Mopping water for a cleaning robot, at least 130 ml, is kept in a tub at the left rear, under a separate lid at height 74; sizes are in mm from the robot's centre at floor level, x right, y forward. It rests on two bosses of height 42 at (-57.7, -89.6) and (-78.9, -119.9) and is held on posts of height 71 at (-36, -161) and (-139, -84). Around it stand a blower of radius 39 at (0, -110), a motor of radius 12.2 at (-110, -76), and the robot's rear wall, 177 in radius inside. An air duct, screwed to the rubber-mounted blower, has its left side at x -42 from y -61 to -74, up to height 75; the dust bin in front reaches back to y -63.3. A filling valve 8 across enters from the rear at x -26, height 62, and a hose of 2 mm bore leaves downward at (-64, -70). The yearly need is 100,000.

The free floor here is an odd shape, so the tub is moulded to it: it passes the blower with 2 mm to spare, steps round the motor and follows the rear wall. ABS suits that and takes a welded lid; it must be the transparent grade, MABS, as ordinary ABS is opaque, so that a leak or dirt is seen in assembly.

Inside the 2.2 mm walls the plan is about 53.4 cm². Filled to 2 mm below the rim that makes 53.4 × 2.78 = 148 ml, with air left above. The floor's outer edge is rounded by 3.3 mm and the inner one by 1.1, which keeps the wall even and leaves no sharp corner to crack or hold dirt.

Two ears, 3 mm thick, lie on the posts, and the bosses carry the floor, so the water's weight doesn't hang on the ears alone. The outlet is a tapered spigot 3.6 across, over which the hose is pushed. One side pin in the mould forms the valve's hole.

The tub's right side stands at x -43, which leaves 1 mm of gap to the air duct. At x -42 the two would touch at the rim, and the blower's vibration would pass into the tub. The lid has the tub's outline and lies beside the duct's top edge, so its designer is asked to move its two corners at x -42 to x -43 as well; otherwise the lid would touch the duct, and the tongue under it, which fits inside the tub's wall with 0.15 mm of play, would meet that wall by 0.85 mm and not go in.

CAD program (build123d, mm):

```python
"""Tank."""

import math
from build123d import *

DRAFT = 1
RIB_DRAFT = 0.6
WALL = 3
CLEAR = 3.2
DECKING_Z = 42
BIN_T = 2.2
TANK = [(-43, -64, 4), (-94, -64, 4), (-94, -92, 3), (-141, -92, 4), (-119, -121, 30), (-88, -146, 30), (-64, -156, 4), (-18, -156, 4), (-18, -147.5, 4), (-43, -128, 6)]  # its side at x -43 clears the air duct by 1
TANK_TOP = 74
TANK_EARS = [((-36, -161), (-46, -152)), ((-139, -84), (-134, -95))]
TANK_OUTLET = (-64, -70)
FILL = (-26, 62)


def polar(r, degrees):
    return r * math.cos(math.radians(degrees)), r * math.sin(math.radians(degrees))


def lean(height, draft=DRAFT):
    return abs(height) * math.tan(math.radians(draft))


def belt(*circles):
    """The corners of a taut belt round circles (x, y, r)."""
    reach = lambda c, a: c[0] * math.cos(a) + c[1] * math.sin(a) + c[2]
    touched = [max(circles, key=lambda c: reach(c, math.radians(k + 0.5))) for k in range(360)]
    ring = [c for k, c in enumerate(touched) if c != touched[k - 1]]
    leave = [math.atan2(b[1] - a[1], b[0] - a[0]) - math.acos((a[2] - b[2]) / math.dist(a[:2], b[:2])) for a, b in zip(ring, ring[1:] + ring[:1])]
    corners = []
    for k, (x, y, r) in enumerate(ring):
        wrap = (leave[k] - leave[k - 1]) % math.tau
        count = math.ceil(wrap / 2.6)
        for i in range(count):
            dx, dy = polar(r / math.cos(wrap / count / 2), math.degrees(leave[k - 1] + wrap * (i + 0.5) / count))
            corners.append((x + dx, y + dy, r))
    return corners


def outline(corners, inset=0, z=0):
    """A closed wire through corners (x, y) or (x, y, radius), moved inward by inset."""
    if sum(a[0] * b[1] - a[1] * b[0] for a, b in zip(corners, corners[1:] + corners[:1])) < 0:
        corners = corners[::-1]
    spots, ends = [Vector(c[0], c[1], z) for c in corners], []
    for k, spot in enumerate(spots):
        come, go = (spot - spots[k - 1]).normalized(), (spots[(k + 1) % len(spots)] - spot).normalized()
        turn = math.atan2(come.cross(go).Z, come.dot(go))
        inward = Vector(0, 0, 1).cross(come + go).normalized()
        tip, side = spot + inward * (inset / math.cos(turn / 2)), math.copysign(1, turn)
        r = max(corners[k][2] - side * inset, 0.1) if corners[k][2:] and corners[k][2] else 0
        back = r * math.tan(abs(turn) / 2)
        ends.append((tip - come * back, tip + inward * (side * r * (1 / math.cos(turn / 2) - 1)), tip + go * back))
    edges = []
    for (start, middle, end), following in zip(ends, ends[1:] + ends[:1]):
        if (end - start).length > 1e-6:
            edges.append(Edge.make_three_point_arc(start, middle, end))
        if (following[0] - end).length > 1e-6:
            edges.append(Edge.make_line(end, following[0]))
    return Wire(edges)


def block(corners, z0, z1, inset=0, draft=None):
    """The outline at z0, raised or sunk to z1, where its draft makes it smaller. Walls to 3 high have none."""
    draft = (DRAFT if abs(z1 - z0) > 3.01 else 0) if draft is None else draft
    if not draft:
        return Solid.extrude(Face(outline(corners, inset, z0)), (0, 0, z1 - z0))
    return Solid.make_loft([outline(corners, inset, z0), outline(corners, inset + lean(z1 - z0, draft), z1)], ruled=True)


def post(at, d, z0, z1, draft=None):
    """A round boss or hole of diameter d at z0, which its draft makes smaller toward z1."""
    draft = (RIB_DRAFT if abs(z1 - z0) > 3.01 else 0) if draft is None else draft
    foot = Plane((at[0], at[1], z0), x_dir=(1, 0, 0), z_dir=(0, 0, z1 - z0))
    return Solid.make_cone(d / 2, d / 2 - lean(z1 - z0, draft), abs(z1 - z0), foot) if draft else Solid.make_cylinder(d / 2, abs(z1 - z0), foot)


def pin(at, d, z0, z1):
    return post(at, d, z0, z1, 0)


def cut(*tools):
    add(list(tools), mode=Mode.SUBTRACT)


def inside_corners(shape, *levels):
    """The level edges at these heights, or all edges, in which two faces meet in a sharp inside corner."""
    borders, found = {}, ShapeList()
    for face in shape.faces():
        for edge in face.edges():
            if not levels or any(all(abs((edge @ t).Z - z) < 0.001 for t in (0, 0.4, 1)) for z in levels):
                borders.setdefault(edge, []).append((face, edge))
    for (face, edge), (other, _) in (pair for pair in borders.values() if len(pair) == 2):
        if face.normal_at(edge @ 0.5).cross(other.normal_at(edge @ 0.5)).dot(edge % 0.5) < -0.5:
            found.append(edge)
    return found


def fill_hole():
    return pin(FILL, 8.1, 150, 160).moved(Plane.XZ.location)


with BuildPart() as tank:
    add(block(TANK, TANK_TOP, DECKING_Z))
    fillet(tank.faces().sort_by()[0].edges(), 1.5 * BIN_T)
    add([post(TANK_OUTLET, 3.6, DECKING_Z, DECKING_Z - 6, draft=2), *(block(belt((*a, 3.6), (*b, 3.6)), TANK_TOP - WALL, TANK_TOP) for a, b in TANK_EARS)])
    cut(block(TANK, TANK_TOP, DECKING_Z + BIN_T, inset=BIN_T))
    fillet(inside_corners(tank.part, DECKING_Z + BIN_T), BIN_T / 2)
    cut(post(TANK_OUTLET, 1.8, DECKING_Z + BIN_T, DECKING_Z - 6), fill_hole(), *(pin(a, CLEAR, 60, 80) for a, _ in TANK_EARS))

result = tank.part
```
